Design the sweeping brush that turns under each front corner of a robot vacuum and flicks dirt toward its suction slot. Heights are from the floor, radii from the brush's axis.

The drive shaft points down. It has a shoulder at 14.4 mm and below it a hexagon 5.4 mm across flats, ending at 10.8 mm with a 1.75 mm hole up its middle. A still felt seal, 13.4 mm across, ends at 14.6 mm. The robot's underside is a dish: 16.5 mm high to radius 15, 14.2 at radius 26.5, 11.2 at 34.6.

Bristles come as nylon tufts 50 mm long, with a fused root 5 x 1.8 mm. The tips must reach at least 70 mm out and press on the floor. The drive gives 0.02 N m, and 0.06 stalled. The brush must ride over 5 mm edges, and the owner must be able to replace it. 120,000 a year.

Polypropylene bends many times without cracking, so hub, arms and hinges can be one moulding, shot over the roots of three tufts. It does not bond to nylon, though, and only shrinkage would grip a smooth root, so a snagged tuft could pull out. The tufts' maker is therefore asked for a 2 mm hole through each root's 1.8 mm thickness, about 4 mm from its end. The polypropylene fills it as a pin at radius 31, which holds about 90 N: two shear planes of 3.1 mm² at 15 MPa.

The hub is 28 mm across with a domed underside 7 mm above the floor, so it clears a 5 mm edge. Its 5.5 mm hexagon fits the shaft. One screw from below clamps a 1.6 mm web, with its head sunk in the dome.

Three arms, 6.8 x 3.8 mm, run out to radius 35 and slope down 14°. The tufts reach 77.5 mm; straight, they would end 4.5 mm below the floor, so they lie bent on it.

Between radii 17 and 20.4 each arm thins to 1.2 mm and can fold up over an obstacle, yet stays stiff sideways. If one tip jams, 0.06 N m is 0.8 N, which puts about 48 N mm on 1.2 × 6.8² / 6 = 9.2 mm³, or 5 MPa.

CAD program (CadQuery, mm):

```python
"""Side brush."""

import math
import cadquery as cq

DRAFT = 0.6
CLEAR_S = 2.5
HUB_D, DOME_D, HUB_Z, HUB_WEB, ARM_R, ARM_SECTION, REACH = 28, 25, (7, 15), 1.6, 35, (6.8, 3.8), 77.5
ARM_Z, RAKE, LEAF, LEAF_T = 6.8, 14, (16.5, 20), 1.2  # height of the arms' ends, their slope, and the thin stretch where they bend
TUFT_ROOT = (27, 5, 1.8)
TUFT_PIN = (31, 2)  # radius at which it stands, and its diameter
BRUSH_HEX = 5.4
BRUSH_END = 10.8
BRUSH_SEAT = 14.4


def lean(height, angle):
    return height * math.tan(math.radians(angle))


def outline(points):
    """A polygon; a third number rounds that corner."""
    sketch = cq.Sketch().polygon([p[:2] for p in [*points, points[0]]])
    for x, y, r in (p for p in points if len(p) > 2 and p[2] > 0):
        sketch = sketch.reset().vertices(cq.selectors.NearestToPointSelector((x, y, 0))).fillet(r)
    return sketch.reset()


def turned(profile):
    """A closed profile (r, z) revolved about an upright axis."""
    return cq.Workplane("XZ").placeSketch(outline(profile)).revolve(360, (0, 0, 0), (0, 1, 0))


def rake(r):
    """The height of the middle of a brush's arm, at this radius."""
    return ARM_Z + lean(ARM_R - r, RAKE)


def raked(radii, wide, high):
    """A bar that slopes with the arm, with upright ends."""
    points = [(r, rake(r) + s * high / 2) for s in (-1, 1) for r in radii[::-s]]
    return cq.Workplane("XZ").polyline(points).close().extrude(wide / 2, both=True)


def tuft_root():
    """The moulding fills its hole as a pin, for polypropylene does not bond to nylon."""
    (start, wide, high), (at, d) = TUFT_ROOT, TUFT_PIN
    hole = (
        cq.Workplane("XY")
        .circle(d / 2)
        .extrude(high, both=True)
        .rotate((0, 0, 0), (0, 1, 0), RAKE)
        .translate((at, 0, rake(at)))
    )
    return raked((start, ARM_R + 0.6), wide, high).cut(hole)


r, dome, (low, top), (wide, high) = HUB_D / 2, DOME_D / 2, HUB_Z, ARM_SECTION
side = [(9, wide / 2 + 0.8), (r, wide / 2 + 0.8), (LEAF[0] + 1, wide / 2, 5), (ARM_R + 2, wide / 2)]
plan = outline([(x - ARM_R, s * y, *corner) for s in (-1, 1) for x, y, *corner in side[::-s]])

start, end = (x - ARM_R for x in LEAF)
spread = lean(high - LEAF_T / 2, 35)
leaf = (
    cq.Workplane("XZ")
    .polyline([(start, LEAF_T / 2), (end, LEAF_T / 2), (end + spread, high), (start - spread, high)])
    .close()
    .extrude(wide, both=True)
)
arm = (
    cq.Workplane("XY")
    .placeSketch(plan)
    .extrude(high / 2, taper=6)
    .mirror("XY", union=True)
    .cut(leaf)  # it bends up here, over a sill
    .cut(leaf.mirror("XY"))
    .rotate((0, 0, 0), (0, 1, 0), RAKE)
    .translate((ARM_R, 0, ARM_Z))
    .cut(tuft_root())
    .cut(cq.Workplane("XY", origin=(ARM_R, 0, 0)).box(REACH - ARM_R, 2 * wide, top, centered=(False, True, False)))
)

brush = turned([(0, low), (7.5, low, 8), (dome - 0.1, low + 2.6, 1.2), (dome, rake(r)), (r, rake(r)), (r - 0.1, top), (0, top)])
for k in range(3):
    brush = brush.union(arm.rotate((0, 0, 0), (0, 0, 1), 120 * k))

hollow = turned([
    (0, BRUSH_SEAT - 0.1),
    (5, BRUSH_SEAT - 0.1),
    (5.2, low + 2, 0.8),
    (dome - 2.1, low + 3.6, 0.8),
    (dome - 1.9, rake(r) + 1.6),
    (r - 1.8, rake(r) + 1.6),
    (r - 1.7, top + 1),
    (0, top + 1),
])
socket = (
    cq.Workplane("XY", origin=(0, 0, BRUSH_SEAT))
    .polygon(6, 2 * (BRUSH_HEX + 0.1) / math.sqrt(3))
    .extrude(BRUSH_END - BRUSH_SEAT, taper=DRAFT)
)
recess = turned([(0, low), (3.8, low), (3, low + 0.8), (2.9, BRUSH_END - HUB_WEB), (0, BRUSH_END - HUB_WEB)])
screw = cq.Workplane("XY", origin=(0, 0, low)).circle(CLEAR_S / 2).extrude(BRUSH_END - low)

result = brush.cut(hollow).cut(socket).cut(recess).cut(screw)
```
